We need the joint inside the long bar of a pull-up frame. Two tubes of 25 mm outside and 21 mm bore butt end to end; take the butt line as zero. The joint piece stays in the right tube for good, fitted at the factory. The buyer pushes the left tube over it by hand, once or a few times.

Both bores are reamed clear of the weld seam for 55 mm from the butt line. Other parts stop the tubes from pulling apart or turning, so the joint carries bending only: 161 N·m at the worst, with no yield at 1.5 times that. The user should feel no slack, so keep the play at or under 0.3 mm on the diameter. Dry rooms. 100,000 a year.

It has to be as strong as the tube around it, on a smaller diameter, so the wall must be thick. With 20.85 mm outside and a 12 mm bore, the section modulus is 792 mm³. 161 N·m then gives 204 MPa, 0.57 of yield in S355. A 2 mm wall would give 317 MPa and yield at 1.1 times the load.

It is turned from thick-walled tube, which saves drilling the bore, and then zinc plated. The length is 100 mm, 50 on each side, inside the reamed depth.

The left end is 0.15 mm under the bore and slides. The right end is 21.05 mm, 0.05 over the bore, and presses in. A plain end of that size is too tight: it bears on the tube with 64 MPa, which puts 373 MPa of hoop stress in the 2 mm wall. The tube is S355 too and yields at 355, before anyone hangs on the bar. So the right end has a straight knurl from 12 to 47 mm, 21.05 mm over its crests, which flatten and spare the tube. The plain length between the butt line and the knurl is 20.95 mm and clears the bore.

The knurl has 82 grooves, 0.4 mm deep, which run out through the taper at the end. They leave crests only 0.02 mm wide. Flattened by 0.01 mm, the crests are 0.04 mm wide and cover 5% of the surface. At twice their yield, 710 MPa, they push back with 36 MPa, while the 0.03 mm of overlap that is left on the diameter takes 39. So they flatten at least that far, and the hoop stress in the tube stays under 224 MPa. The roots of the grooves lie on 20.25 mm, where the section modulus is 715 mm³: 161 N·m gives 225 MPa there, and 1.5 times that gives 338, still under yield.
 The step between the left and right ends takes 1 mm at the butt line. Both ends taper by 0.8 mm on the radius over 3 mm, so that they find the bore.

The part in FreeCAD (millimetres):

```python
"""Spigot. Along x, with the seam at 0: the sliding end at -x, the pressed end at +x."""

import FreeCAD as App
import Part
from FreeCAD import Vector

TUBE_D = 25
BAR_WALL = 2
BAR_BORE = TUBE_D - 2 * BAR_WALL
SPIGOT_L, SPIGOT_BORE = 100, 12
SPIGOT_PLAY, SPIGOT_TIGHT = 0.15, 0.05  # in the left and in the right half
SPIGOT_LEAD, SPIGOT_CHAMFER = 3, 0.8
KNURL_L = 35  # straight knurl on the pressed end, clear of the seam
KNURLS, KNURL_DEEP = 82, 0.4  # square-cornered grooves that all but meet, so that the crests are sharp and flatten
PLAIN_PLAY = 0.05  # between the seam and the knurl

end, bore, slide, press = SPIGOT_L / 2, SPIGOT_BORE / 2, (BAR_BORE - SPIGOT_PLAY) / 2, (BAR_BORE + SPIGOT_TIGHT) / 2
plain, knurl = (BAR_BORE - PLAIN_PLAY) / 2, end - SPIGOT_LEAD - KNURL_L

profile = [
    (-end, bore), (end, bore), (end, press - SPIGOT_CHAMFER), (end - SPIGOT_LEAD, press), (knurl, press), (knurl, plain), (1, plain), (0, slide),
    (SPIGOT_LEAD - end, slide), (-end, slide - SPIGOT_CHAMFER),
]
wire = Part.makePolygon([Vector(x, y, 0) for x, y in profile + profile[:1]])
body = Part.Face(wire).revolve(Vector(0, 0, 0), Vector(1, 0, 0), 360)

square = [(press + KNURL_DEEP, 0), (press, KNURL_DEEP), (press - KNURL_DEEP, 0), (press, -KNURL_DEEP)]
wire = Part.makePolygon([Vector(knurl, y, z) for y, z in square + square[:1]])
groove = Part.Face(wire).extrude(Vector(end - knurl, 0, 0))

# the grooves start 1 degree round, off the line where the revolved faces close
grooves = [groove.rotated(Vector(0, 0, 0), Vector(1, 0, 0), 1 + i * 360 / KNURLS) for i in range(KNURLS)]

result = body.cut(grooves)
Part.show(result)
```
